A survey drone's fuselage has a large battery hatch on top, and this part is the fixed seat for the hatch's seal. It is glued inside the thin fuselage skin, in a flat plane 419 mm long. Measured along that plane from the front edge of the opening, the inside of the skin lies about 47 mm either side of the centreline at 0, 113 at 139, 129 at 271 and 121 at 419. A foam gasket 6 mm wide and 3 mm thick lies 1.5 mm in from the skin, measured at its upper face, and is squeezed to 2.2 mm. The skin leans inward as it rises, by about 1 to 2 mm over the gasket's thickness. At the front, a separate ledge stands on the first 8 mm, ahead of the gasket. Batteries are lifted through the rear 220 mm, which needs a clear way 200 mm wide and no bar across the back. Sixty are needed a year.

The seat must be flat, and stiff enough in its own plane to hold a thin skin to shape. I rout it from 2 mm phenolic sheet: the outline is a curve in one plane, and sixty a year need no tool.

The outer edge follows the inside of the skin, so that it can be glued all the way along. The side strips are 11 mm wide square to the skin, which leans, so they measure 11.5 to 13 mm on the sheet. The gasket takes 9 to 11 mm of that, counted from the outer edge, and 2 to 2.7 mm remain as a margin for placing it. At the rear the strips still leave about 217 mm between them, enough for the batteries.

The front strip is 19 mm wide: 8 mm for the ledge that stands on it and 11 mm for the gasket behind. The back is left open, so the part is a U. It is limp until it is glued in, and the skin then holds its two arms apart.

CAD program (CadQuery, mm):

```python
"""Front sill. x runs aft, and the front edge of the opening lies at x = -95; the underside is z = 0."""

import math
import cadquery as cq

BOND = 0.12  # glue line under a formed skin
PLATE = 2
HULL_ROWS = [
    (0, 5, 263, 253, 2.0), (40, 38, 294, 224, 2.1), (100, 78, 326, 201, 2.2), (200, 118, 366, 182, 2.25),
    (330, 135, 397, 171, 2.3), (480, 131, 408, 167, 2.35), (640, 115, 403, 171, 2.35), (800, 94, 386, 179, 2.3),
    (950, 75, 366, 189, 2.25), (1100, 59, 345, 202, 2.15), (1250, 47, 326, 214, 2.05), (1450, 38, 305, 225, 2.0),
    (1600, 33, 294, 228, 2.0), (1680, 31, 291, 229, 2.0), (1720, 30.5, 290.5, 229.5, 2.0),
]
HULL_WALL = 1.5
DRAFT = 1.5
FRONT_HATCH = cq.Location((156, 0, 296), (0, 1, 0), -8)
FRONT_HATCH_X = (-95, 324)
SILL_Z = -1.4
SILL_W = 11
LEDGE_W = 8
X = cq.Vector(1, 0, 0)


def tan(degrees):
    return math.tan(math.radians(degrees))


def steps(a, b, count):
    return [a + (b - a) * k / (count - 1) for k in range(count)]


def smooth(rows, gentle=False):
    """A cubic spline through rows (x, a, b, ...), as a function of x. A gentle one never overshoots its rows."""
    xs = [row[0] for row in rows]
    gaps = [b - a for a, b in zip(xs, xs[1:])]
    columns = []
    for values in list(zip(*rows))[1:]:
        rates = [(b - a) / h for a, b, h in zip(values, values[1:], gaps)]
        slopes = [rates[0], *(2 * p * q / (p + q) if p * q > 0 else 0 for p, q in zip(rates, rates[1:])), rates[-1]]
        for _ in range(0 if gentle else 30):
            slopes[0], slopes[-1] = (3 * rates[0] - slopes[1]) / 2, (3 * rates[-1] - slopes[-2]) / 2
            for k in range(1, len(gaps)):
                a, b = gaps[k - 1], gaps[k]
                slopes[k] = (b * (3 * rates[k - 1] - slopes[k - 1]) + a * (3 * rates[k] - slopes[k + 1])) / (2 * (a + b))
        columns.append((values, slopes))

    def at(x):
        k = min(max(sum(start <= x for start in xs) - 1, 0), len(gaps) - 1)
        h, t = gaps[k], (x - xs[k]) / gaps[k]
        return [(1 - t) ** 2 * ((1 + 2 * t) * v[k] + t * h * m[k]) + t * t * ((3 - 2 * t) * v[k + 1] + (t - 1) * h * m[k + 1])
                for v, m in columns]

    return at


def flipped(points):
    """The same run on the left side, in the other direction."""
    return [(x, -y) for x, y in reversed(points)]


def offset_point(surface, s, t, distance, across):
    """The point t of the section s, moved square to the surface by distance while it stays in the plane across."""
    point = surface(s, t)
    if not distance:
        return point
    normal = (surface(s + 0.05, t) - surface(s - 0.05, t)).cross(surface(s, t + 1e-4) - surface(s, t - 1e-4)).normalized()
    flat = normal - across * normal.dot(across)
    return point + flat * (distance / flat.dot(flat))


def oval(t, half, height, fullness):
    """Half a full oval with draft at its rim: t from 0 to 1 gives (along the parting, off the parting)."""
    c, s = math.cos(math.pi * t), math.sin(math.pi * t)
    r = (abs(c) ** fullness + abs(s) ** fullness) ** (-1 / fullness)
    return half * c * r - tan(DRAFT) * height * s * r * c, height * s * r


HULL = smooth([(math.sqrt(x + 15), *rest) for x, *rest in HULL_ROWS])


def hull(x, t):
    """The right half of the fuselage: t runs from the crown to the keel."""
    width, top, bottom, fullness = HULL(math.sqrt(x + 15))
    z, y = oval(t, (top - bottom) / 2, width, fullness)
    return cq.Vector(x, y, (top + bottom) / 2 + z)


def hull_point(x, t, inset=0):
    point = offset_point(hull, x, t, inset, X)
    return cq.Vector(x, 0, point.z) if t in (0, 1) else point


def hull_t(x, z, inset=0):
    """Where the section at x passes the height z."""
    low, high = 0, 1
    for _ in range(16):
        middle = (low + high) / 2
        low, high = (middle, high) if hull_point(x, middle, -inset).z > z else (low, middle)
    return middle


def hull_y(x, z, inset=0):
    return hull_point(x, hull_t(x, z, inset), -inset).y


INSIDE = HULL_WALL + BOND  # from the outside of the fuselage to what is glued into it


def at(place, x=0, y=0, z=0):
    return cq.Vector(*(place * cq.Location((x, y, z))).toTuple()[0])


def xz(point):
    return point.x, point.z


def plan(place, xs, z, inset):
    """The fuselage's outline in the plane z of a frame, from one x of that frame to another."""
    run = [(x, hull_y(*xz(at(place, x, 0, z)), inset)) for x in steps(*xs, 11)]
    back = flipped(run)
    parameters = list(range(len(run)))
    return (
        cq.Workplane("XY")
        .spline(run, parameters=parameters)
        .lineTo(*back[0])
        .spline(back, parameters=parameters)
        .close()
    )


place = FRONT_HATCH
xs = FRONT_HATCH_X
z = SILL_Z
inset = INSIDE
width = SILL_W
thickness = PLATE
ends = (LEDGE_W + SILL_W, 0)

opening = plan(place, (xs[0] + ends[0], xs[1] - (ends[1] or -1)), z, inset + width).extrude(thickness)
result = plan(place, xs, z, inset).extrude(thickness).cut(opening)
```
